This hollow shaft takes drive through the middle of a robot's wrist, with another shaft of 20 mm running inside it. From its rear end, a spur wheel with a 36 mm bore, made 0.03 mm under size for a press fit, sits at 0 to 18 mm. The shaft then passes a turning hub of 42 mm bore from 24 to 134 mm. A 40 x 62 x 12 ball bearing sits at 154 to 166, and a 45 x 68 x 12 one at 305 to 317. A bevel wheel with a 40 mm bore has its back at 322, with a 1 mm shim behind it. The inner shaft runs in 26 x 16 mm needle cups at both ends, and its thrust washers bear on the end faces, 341 mm apart. Torque peaks at 68 N m and speed at about 1,200 rpm, in oil. One per robot, 50 a year.

Bearings and wheels must all go on without damage, so the seats rise in steps from the rear to a 51 mm collar: 36, 40, then 45 mm. Each part slides freely almost to its own seat and stops on a shoulder. The bevel comes on from the other side against the collar. A circlip groove holds the 40 mm bearing.

It is turned from thick C45 tube, keyed and ground. At 68 N m the section at the wheel, 36 mm outside and 26 mm inside, sees about 10 MPa in torsion. Bending is worse: the wheel overhangs the bearings, and its teeth push with 1,150 N at a pitch radius of 63 mm. At the circlip groove, 144 mm from the wheel's middle, that gives about 37 MPa, and perhaps 150 MPa at the groove's sharp corners. C45 bears some 250 MPa in reversed bending, so stronger steel gains nothing. Wall is the tight point: shallow keyways, 2.5 mm deep at the wheel, leave 2.5 mm over the needle cup. The keyways are cut from 1 mm outside the shaft's nominal size, because the bevel's seat stands 0.015 mm above a radius of 20 mm; a cut that started at 20 mm would leave a skin that thick across the keyway. Between the cups the bore is 23 mm, which clears the inner shaft. Inside the turning hub the outside is 39 mm, leaving 1.5 mm all round.

The part in CadQuery (millimetres):

```python
"""A5 shaft."""

import cadquery as cq

LEAD_IN = 0.5
TIGHT, SNUG = 0.03, 0.012  # interference of a press fit; of a bearing seat, m5
WHEEL_KEY, MITRE_KEY = (6, 14, 2.5), (8, 18, 3.1)  # DIN 6885 A: width, length, sunk
NEEDLES_D = 26  # HK2016
A5_WHEEL_BORE = 36
# steps (diameter, up to z) from z = 0
OUTSIDE = [(A5_WHEEL_BORE, 18), (39, 148), (40 + SNUG, 152.15), (37.5, 154), (40 + SNUG, 166), (44, 305), (45 + SNUG, 317), (51, 321), (40 + TIGHT, 341)]
INSIDE = [(NEEDLES_D - SNUG, 16), (23, 325), (NEEDLES_D - SNUG, 341)]
KEYWAYS = [(WHEEL_KEY, A5_WHEEL_BORE, 9), (MITRE_KEY, 40, 331)]  # key, shaft diameter, middle


def stepped(steps):
    """The (radius, z) corners of a list of steps."""
    return [p for (d, z), z0 in zip(steps, [0, *(s[1] for s in steps)]) for p in ((d / 2, z0), (d / 2, z))]


def side(steps, way):
    """The corners of a stepped side, with a lead-in at both ends."""
    (r0, z0), *between, (r1, z1) = stepped(steps)
    return [(r0 + way * LEAD_IN, z0), (r0, z0 + LEAD_IN), *between, (r1, z1 - LEAD_IN), (r1 + way * LEAD_IN, z1)]


def keyway(key, d, z):
    """The seat of a parallel key on the +x side of a shaft, its middle at z."""
    width, length, sunk = key
    return (
        cq.Workplane("YZ", origin=(d / 2 - sunk, 0, z))
        .slot2D(length, width, 90)
        .extrude(sunk + 1)  # to 1 outside, as a press seat stands above d
    )


shaft = (
    cq.Workplane("XZ")
    .polyline(side(OUTSIDE, -1) + side(INSIDE, 1)[::-1])
    .close()
    .revolve(360, (0, 0, 0), (0, 1, 0))
)
for seat in KEYWAYS:
    shaft = shaft.cut(keyway(*seat))

result = shaft
```
